This hub joins a driven axle to everything that turns with it at one rear corner of a pipe-rail trolley. From its inner end, it carries a roller from 0 to 81 mm, whose 52.1 mm bore starts at 38 mm, a flange disc of the same bore from 81 to 93 mm, and a tyred wheel with a 52.2 mm bore whose 10 mm web starts at 101 mm; four M6 bolts on a 74 mm circle run through wheel and flange into the roller. The axle comes from the inner end at 20 mm diameter, steps down to 18 mm at a shoulder 56 mm in, has a 6 mm key there, and stops at 110 mm, where a screwed cap holds the hub on. Torque peaks at 20 N m and the wheel carries 200 N, in a damp greenhouse; 40 hubs are made a year.

Turning suits a round part with every fit on one axis. The outside is 52 mm, with a single 88 mm collar filling the 8 mm between flange and wheel. The collar's four 6.6 mm holes let the bolts clamp the whole stack against metal.

Only the outer 55 mm grips the axle, in an 18 mm bore that seats against the axle's shoulder. The hub ends 1 mm beyond the axle, so the cap presses on the hub and not on the shaft. The inner 56 mm is bored to 44 mm, which leaves a 4 mm wall under the roller and saves weight.

The keyway is broached straight through the seat. At 20 N m the key carries 20 / 0.009 = 2,200 N. On about 26 x 2.5 mm of flank that is 34 MPa, which 6061-T6 bears easily.

The part in OpenSCAD (millimetres):

```openscad
// Drive hub.

$fn = 180;

ROLLER_L = 81;
FLANGE_T = 12;
HUB_D = 52;
COLLAR_D = 88;
COLLAR_T = 8;
WEB_T = 10;
COLLAR_Z = ROLLER_L + FLANGE_T;
WEB_Z = COLLAR_Z + COLLAR_T;
HUB_L = WEB_Z + WEB_T;
WHEEL_PCD = 74;
AXLE_END_D = 18;
AXLE_SEAT = 55;
KEY_W = 6;
CLEAR_6 = 6.6;
eps = 0.01;

// Revolves a profile of (diameter, z) points.
module turned(profile) {
    rotate_extrude()
        polygon([for (p = profile) [p[0] / 2, p[1]]]);
}

// Places its children evenly on a pitch circle.
module ring_of(pcd, count = 4, start = 45) {
    for (k = [0 : count - 1])
        rotate([0, 0, start + 360 * k / count])
            translate([pcd / 2, 0, 0])
                children();
}

HUB_OUTSIDE = [
    [HUB_D - 2, 0], [HUB_D, 1],
    [HUB_D, COLLAR_Z],
    [COLLAR_D - 1, COLLAR_Z], [COLLAR_D, COLLAR_Z + 0.5],
    [COLLAR_D, WEB_Z - 0.5], [COLLAR_D - 1, WEB_Z],
    [HUB_D, WEB_Z],
    [HUB_D, HUB_L - 1], [HUB_D - 2, HUB_L]
];
HUB_KEYWAY = AXLE_END_D / 2 + 2.8;

module drive_hub() {
    seat = HUB_L - AXLE_SEAT;
    hub_inside = [
        [AXLE_END_D + 1, HUB_L], [AXLE_END_D, HUB_L - 0.5],
        [AXLE_END_D, seat],
        [44, seat],
        [44, 0.5], [45, 0]
    ];
    difference() {
        turned(concat(HUB_OUTSIDE, hub_inside));

        // keyway
        translate([0, -KEY_W / 2, seat - eps])
            cube([HUB_KEYWAY, KEY_W, AXLE_SEAT + 2 * eps]);

        // wheel bolts
        translate([0, 0, COLLAR_Z - eps])
            ring_of(WHEEL_PCD)
                cylinder(d = CLEAR_6, h = COLLAR_T + 2 * eps);
    }
}

drive_hub();
```
